- One of two posts on a simulator's dash that hold the centre screen and, between them, the steering motor.
- Datums: the dash's top face, the machine's middle plane, and the screen carrier's flat front. "Ahead" is away from the driver; "left" is as seen from ahead, facing the driver.
- The dash has M6 nuts 120 mm left of the middle, at 53, 158 and 263 mm ahead of the carrier.
- The dash's front edge is a 50 mm tube that runs across the machine. Its axis lies 324 mm ahead of the carrier and 23 mm below the top face, so the tube stands 2 mm above that face.
- The carrier takes M6 screws 120 mm left of the middle, at heights of 294, 324, 424 and 454 mm.
- The steering bracket slides between the posts, 167.2 mm wide. Two M8 levers a side, 108 mm apart, clamp it about 167 mm up, and it needs some 75 mm of travel fore and aft and a choice of heights.
- Loads: 20 N m of steering torque, 11.5 kg of wheel gear with its bracket, part of a 5.4 kg screen, 0.4 g.
- 40 a year.

The steering torque reaches the posts as a couple: 20 N m over 0.168 m is 120 N up on one and down on the other. That is little, so stiffness decides. I use 5 mm 5052-H32 set on edge, about 340 mm deep at the dash and tapering to the top, where only the screen hangs. At the front the web passes over the dash's tube and hooks down ahead of it, 1 mm clear.

Two flanges, 56 mm wide, fold outward, away from the steering bracket. One lies on the dash with three 6.6 mm holes, the other against the carrier with a row of ten, so the screen can be set higher or lower.

The inner face is 84 mm from the middle, which leaves the bracket 0.4 mm of play on each side. Six rows of 9 mm slots, 30 mm apart, take the levers and give 77 mm of travel. Three windows lighten the web between slots and edges.

The part in build123d (millimetres):

```python
"""Screen upright left.

The sizes below are those of its mirror image on the right: x from the middle plane, y toward the driver (the carrier's front is at -502), z up (the dash's top is at 1245).
The result lies on its inner face: x runs ahead, y up and z outward. The carrier's front is at x = 502, the dash's top at y = 1245 and the middle plane at z = -84.
"""

import math
from collections import namedtuple
from functools import cache, cached_property
from build123d import *

CORNERS = (-90, 30, 150)  # azimuths in degrees; this part uses only the first, FRONT, which looks ahead
SIDES = (-30, 90, 210)
FRONT, RIGHT, REAR, LEFT = CORNERS[0], *SIDES
BEND_RADIUS = {1.5: 1.5, 2: 2, 3: 4, 4: 5, 5: 6.5, 6: 9, 8: 12}  # inside, by thickness
CLEAR = {3: 3.4, 4: 4.5, 5: 5.5, 6: 6.6, 8: 9, 12: 13}  # clearance holes, by thread
DASH_TOP_Z = 1245
UPRIGHT_X, UPRIGHT_T, UPRIGHT_W, UPRIGHT_BOLT_X, UPRIGHT_FOOT_Y = 84, 5, 56, 120, (-765, -660, -555)
UPRIGHT_OUTLINE = [(-500, 1754), (-516, 1754), (-754, 1484), (-835, 1262), (-860, 1238), (-860, 1200), (-852, 1200), (-852, 1233), (-837, 1248), (-500, 1248)]
UPRIGHT_WINDOWS = [[(-538, 1668), (-600, 1592), (-538, 1534)], [(-614, 1576), (-686, 1500), (-534, 1500)], [(-766, 1380), (-802, 1280), (-766, 1280)]]
UPRIGHT_EDGE_SLOTS = [((-540, 1696), (-594, 1635)), ((-618, 1608), (-684, 1533))]
UPRIGHT_SLOT_Y = ((-730, -652), (-628, -545))
UPRIGHT_SLOT_Z = range(1322, 1473, 30)
SCREEN_Y = -502
SCREEN_Z = 1619
SCREEN_ROW_V = (20, 50, 80, 110, 140)
UP = Vector(0, 0, 1)


def sin(degrees):
    return math.sin(math.radians(degrees))


def cos(degrees):
    return math.cos(math.radians(degrees))


def tan(degrees):
    return math.tan(math.radians(degrees))


def polar(q, t, z, azimuth):
    return Vector(q * cos(azimuth) - t * sin(azimuth), q * sin(azimuth) + t * cos(azimuth), z)


def level(z):
    return Plane.XY.offset(z)


def facing(q, azimuth, t=0, z=0):
    """An upright plane that looks out along the azimuth; its x is t and its y is z."""
    return Plane(polar(q, t, z, azimuth), x_dir=polar(0, 1, 0, azimuth), z_dir=polar(1, 0, 0, azimuth))


def spot(point, way=UP, x_dir=None):
    return Plane(point, x_dir=x_dir, z_dir=way).location


def box(x0, x1, y0, y1):
    return [(x0, y0), (x1, y0), (x1, y1), (x0, y1)]


CENTRE_FACE = facing(-SCREEN_Y, FRONT, z=SCREEN_Z)


def polygon(points, radius=0, coves=()):
    """A closed outline, its corners rounded. coves: (corner, radius) for single corners."""
    area = sum(a[0] * b[1] - b[0] * a[1] for a, b in zip(points, [*points[1:], points[0]]))
    with BuildSketch() as sketch:
        Polygon(*(points if area > 0 else points[::-1]), align=None)
        if radius:
            fillet(sketch.vertices(), radius)
        for point, cove in coves:
            fillet(sketch.vertices().sort_by_distance((*point, 0))[0], cove)
    return sketch.sketch


class Wall(namedtuple("Wall", "plane outline windows holes slots radius window_radius coves", defaults=((), (), (), 0, 3, ()))):
    """A flat wall with its cut-outs. The metal lies on the plane's +z side. holes: (diameter, points); slots: (width, pairs of points)."""

    def flat(self, points):
        return [tuple(self.plane.to_local_coords(p))[:2] if isinstance(p, Vector) else p for p in points]

    def face(self):
        with BuildSketch() as sketch:
            add(polygon(self.flat(self.outline), self.radius, self.coves))
            if self.windows:
                add([polygon(self.flat(window), self.window_radius).face() for window in self.windows], mode=Mode.SUBTRACT)
            for diameter, points in self.holes:
                with Locations(*self.flat(points)):
                    Circle(diameter / 2, mode=Mode.SUBTRACT)
            for width, pairs in self.slots:
                for a, b in map(self.flat, pairs):
                    SlotCenterPoint(((a[0] + b[0]) / 2, (a[1] + b[1]) / 2), b, width, mode=Mode.SUBTRACT)
        return sketch.sketch.face()


Bend = namedtuple("Bend", "parent child start along onward inward angle spans")


class Sheet:
    """A piece of sheet metal: a first wall, and flanges bent from it. It is built in the first wall's own frame; place is where that stands."""

    def __init__(self, thickness, first):
        self.thickness, self.radius, self.plane = thickness, BEND_RADIUS.get(thickness), first.plane
        self.place, self.first, self.flanges, self.drilled = first.plane.location, first, [], []

    def flange(self, wall, parent=0, relief=False):
        """Bends a wall from another, along the line where their planes meet. With relief the other wall runs on beside the bend."""
        self.flanges.append((wall, parent, relief))
        return len(self.flanges)

    def middle(self, wall):
        return wall.face().moved(self.place.inverse() * wall.plane.offset(self.thickness / 2).location)

    @cached_property
    def formed(self):
        """The walls' middle faces, cut back to where the bends begin, and the bends."""
        walls = [self.middle(self.first)]
        return walls, [self.bend(walls, *flange) for flange in self.flanges]

    def bend(self, walls, wall, parent, relief):
        faces = [walls[parent], self.middle(wall)]
        normals, centres = [f.normal_at() for f in faces], [f.center() for f in faces]
        along = normals[0].cross(normals[1]).normalized()
        toward = along.cross(normals[0])
        line = centres[0] + toward * ((centres[1] - centres[0]).dot(normals[1]) / toward.dot(normals[1]))
        ways = [along.cross(n) * math.copysign(1, along.cross(n).dot(c - line)) for n, c in zip(normals, centres)]
        angle = (-ways[0]).get_angle(ways[1])
        inward = (ways[1] - ways[0] * ways[1].dot(ways[0])).normalized()
        along = inward.cross(ways[0])
        starts = [line + way * ((self.radius + self.thickness / 2) * tan(angle / 2)) for way in ways]

        def strip(k, a, b, deep, back=0):
            return Face(Wire.make_polygon([starts[k] + along * s - ways[k] * d for s, d in ((a, -back), (b, -back), (b, deep), (a, deep))]))

        def chords(k):
            cut = faces[k].intersect(Edge.make_line(starts[k] - along * 2000, starts[k] + along * 2000))
            return [sorted((Vector(v) - line).dot(along) for v in edge.vertices()) for edge in ShapeList(cut).edges()]

        spans = sorted((max(a, c), min(b, d)) for a, b in chords(0) for c, d in chords(1) if min(b, d) - max(a, c) > 1)
        gap = self.thickness
        cuts = [strip(0, -2000, 2000, 200)]
        if relief:
            cuts = [cut for a, b in spans for cut in (strip(0, a, b, 60), strip(0, a - gap, a, 60, gap / 2), strip(0, b, b + gap, 60, gap / 2))]
        walls[parent] = faces[0].cut(*cuts).faces().sort_by(SortBy.AREA)[-1]
        walls.append(faces[1].cut(strip(1, -2000, 2000, 200)).face())
        return Bend(parent, len(walls) - 1, starts[0], along, -ways[0], inward, angle, spans)

    def drill(self, points, way, diameter, countersink=0):
        """Holes that are drilled after cutting and bending: tapped, countersunk, or to a close size. The points lie on the face where the drill enters."""
        for point in points:
            at = self.plane.to_local_coords(point)
            self.drilled.append((at, self.plane.to_local_coords(point + way) - at, diameter, countersink))
        return self

    def solid(self):
        half, (walls, bends) = self.thickness / 2, self.formed
        with BuildPart() as part:
            for face in walls:
                extrude(face.translate(face.normal_at() * -half), self.thickness, dir=face.normal_at())
            for bend in bends:
                axis = Axis(bend.start + bend.inward * (self.radius + half), bend.along)
                for a, b in bend.spans:
                    section = [bend.start + bend.along * s + bend.inward * d for s, d in ((a, -half), (b, -half), (b, half), (a, half))]
                    revolve(Face(Wire.make_polygon(section)), axis, bend.angle)
            for diameter, countersink in {hole[2:] for hole in self.drilled}:
                with Locations(*[spot(at, -way) for at, way, *size in self.drilled if size == [diameter, countersink]]):
                    if countersink:
                        CounterSinkHole(diameter / 2, countersink / 2, self.thickness + 0.5, 90)
                    else:
                        Hole(diameter / 2, self.thickness + 0.5)
        return part.part


def upright_feet(z):
    return [Vector(UPRIGHT_BOLT_X, y, z) for y in UPRIGHT_FOOT_Y]


def rows(columns, heights):
    return [(x, v) for x in columns for v in heights]


def up_and_down(heights):
    return [hand * v for v in heights for hand in (1, -1)]


@cache
def screen_upright():
    slots = [(CLEAR[8], [((y0, z), (y1, z)) for y0, y1 in UPRIGHT_SLOT_Y for z in UPRIGHT_SLOT_Z]), (12, UPRIGHT_EDGE_SLOTS)]
    upright = Sheet(UPRIGHT_T, Wall(Plane.YZ.offset(UPRIGHT_X), UPRIGHT_OUTLINE, UPRIGHT_WINDOWS, slots=slots, window_radius=5))
    edge, top = UPRIGHT_X + UPRIGHT_W, UPRIGHT_OUTLINE[0][1] - SCREEN_Z
    outline = [(UPRIGHT_X, -205), (edge - 26, -205), (edge, -178), (edge, top), (UPRIGHT_X, top)]
    upright.flange(Wall(CENTRE_FACE, outline, holes=[(CLEAR[6], rows([UPRIGHT_BOLT_X], [*up_and_down(SCREEN_ROW_V[:-1]), -140, -170]))]))
    upright.flange(Wall(level(DASH_TOP_Z), box(UPRIGHT_X, edge, UPRIGHT_FOOT_Y[0] - 22, UPRIGHT_FOOT_Y[-1] + 22), holes=[(CLEAR[6], upright_feet(0))]), relief=True)
    return upright


def make_screen_upright_right():
    return screen_upright().solid()


piece = make_screen_upright_right()

with BuildPart() as part:
    add(piece)
    mirror(about=Plane.YZ, mode=Mode.REPLACE)

result = part.part
```
